- Two of these step down a small motor in a toy's gear train. One part must serve both places; 200,000 a year.
- Each turns freely on a 4 mm steel shaft that itself turns slowly.
- Datum: the input face, z along the shaft. They sit nose to tail at a pitch of 18 mm, between the case at z = -0.6 of the first and a clip on the shaft at z = 18.2 of the second.
- Input: a 10-tooth pinion of module 0.5 with a profile shift of +0.3, covering z = 0 to 4, on a parallel axis 14.1 mm away.
- Output: a 38-tooth wheel of module 0.5 with a profile shift of -0.3, on that same axis. In one place it lies at z = 13.7 to 17.2, in the other at 10.8 to 16.8.
- Reduction wanted: 4.6 in, 2.1 out.
- Output torque: at most 0.17 N m where the wheel is 6 mm wide, limited by a clutch further on; about 0.02 N m in the other place.
- The case leaves a radius of 12.4 round the input end. Greased, no other care.

Both meshes share one pair of axes, so their tooth sums must match: 10 + 46 and 38 + 18 are both 56. That fixes a 46-tooth wheel and an 18-tooth pinion, moulded as one piece in acetal, which runs well on steel.

The pinion's teeth are 7.5 mm long, from z = 9.5 to 17. That is more than either mate needs, but it reaches both positions, so one mould serves both places. At 0.17 N m the teeth carry 0.17 / 0.0045 = 38 N, about 37 MPa over a 6 mm mesh.

A plain hub, 10.4 mm across, joins the two sets of teeth. The wheel is 4 mm wide at the rim and thinned to a 1.6 mm web. The bore is 4.1 mm over a 12 mm land and opens slightly toward its ends. From nose to tail the gear measures 17.8 mm, which leaves 0.2 mm between the two at the 18 mm pitch. With the room at the outer ends each can slide about 1 mm, and all teeth stay in mesh.

The model, in CadQuery:

```python
"""Idler gear."""

from math import acos, cos, pi, radians, sin, tan
import cadquery as cq

DRAFT = 1
MODULE = 0.5
SHIFT = 0.3
THINNING = 0.04
LONG_TIP = 0.08
PIN_BORE = 2.1
GEAR_NOSE = 0.4
THRUST_LAND, GATE_LAND = (3.4, 0.4), 1.4
GEAR_WEB = 1.6
LINE_BORE = 4.1
LINE_LAND = 12
IDLER_Z = (46, 18)
IDLER_FACE, IDLER_L, IDLER_TEETH_L, LONG_HUB_D = 4, 17.4, 7.9, 10.4


def post(d, z0, z1, draft=0.0):
    """A round post, d across at z0; it widens by the draft toward z1, up or down."""
    end = d / 2 + abs(z1 - z0) * tan(radians(draft))
    return turned([(0, z0), (d / 2, z0), (end, z1), (0, z1)])


def turned(profile):
    """A profile of (radius, place along the axis) revolved about Z."""
    return cq.Workplane("XZ").polyline(profile).close().revolve(360, (0, 0), (0, 1))


def teeth(count, shift, gap_first=False, longer=0.0):
    """Involute teeth of 20 degrees, with a tooth or a gap on +X."""
    pressure = radians(20)
    pitch = MODULE * count / 2
    base, tip, root = pitch * cos(pressure), pitch + MODULE * (1 + shift) + longer, pitch - MODULE * (1.25 - shift)

    def flank(r, side, tooth):
        roll = acos(min(base / r, 1))
        half = (MODULE * (pi / 2 + 2 * shift * tan(pressure)) - THINNING) / (2 * pitch) + tan(pressure) - pressure - tan(roll) + roll
        turn = (2 * tooth + gap_first) * pi / count + side * half
        return r * cos(turn), r * sin(turn)

    start = max(base, root)
    middle = start + (tip - start) * 0.45
    outline = cq.Workplane("XY").moveTo(*flank(start, -1, 0))
    for k in range(count):
        outline = (
            outline.threePointArc(flank(middle, -1, k), flank(tip, -1, k))
            .lineTo(*flank(tip, 1, k))
            .threePointArc(flank(middle, 1, k), flank(start, 1, k))
        )
        if start > root:
            outline = outline.lineTo(*flank(root, 1, k)).lineTo(*flank(root, -1, k + 1))
        outline = outline.lineTo(*flank(start, -1, k + 1))
    return outline.close()


def pinion_teeth(count):
    return teeth(count, SHIFT)


def wheel_teeth(count):
    """Their tips are lengthened, so that the mesh outlasts the play of pins and centres."""
    return teeth(count, -SHIFT, gap_first=True, longer=LONG_TIP)


def pin_bore(z0, z1, d, land):
    """A bore for a pin or shaft; in a long hub it widens beyond its land."""
    r, middle, half = d / 2, (z0 + z1) / 2, min(z1 - z0 - 1, land) / 2
    mouth = r + max(0.08, (z1 - middle - half) * tan(radians(0.6)))
    return turned([(0, z0), (mouth, z0), (r, middle - half), (r, middle + half), (mouth, z1), (0, z1)])


def compound_wheel(count, face, hub):
    """The large wheel of a compound gear, from z = 0, thinned to a web on its back."""
    root = MODULE * (count / 2 - 1.25 - SHIFT)
    recess = turned([(hub, 0), (root - 1.3, 0), (root - 1.4, face - GEAR_WEB), (hub + 0.1, face - GEAR_WEB)])
    return wheel_teeth(count).extrude(face).cut(recess)


nose = THRUST_LAND[0] + LINE_BORE - PIN_BORE
teeth_z = IDLER_L - IDLER_TEETH_L
pinion = pinion_teeth(IDLER_Z[1]).extrude(IDLER_TEETH_L - THRUST_LAND[1]).translate((0, 0, teeth_z))

result = (
    compound_wheel(IDLER_Z[0], IDLER_FACE, nose / 2 + GATE_LAND)
    .union(post(nose, -GEAR_NOSE, IDLER_L))
    .union(post(LONG_HUB_D, teeth_z, IDLER_FACE, draft=DRAFT))
    .union(pinion)
    .cut(pin_bore(-GEAR_NOSE, IDLER_L, LINE_BORE, LINE_LAND))
)
```
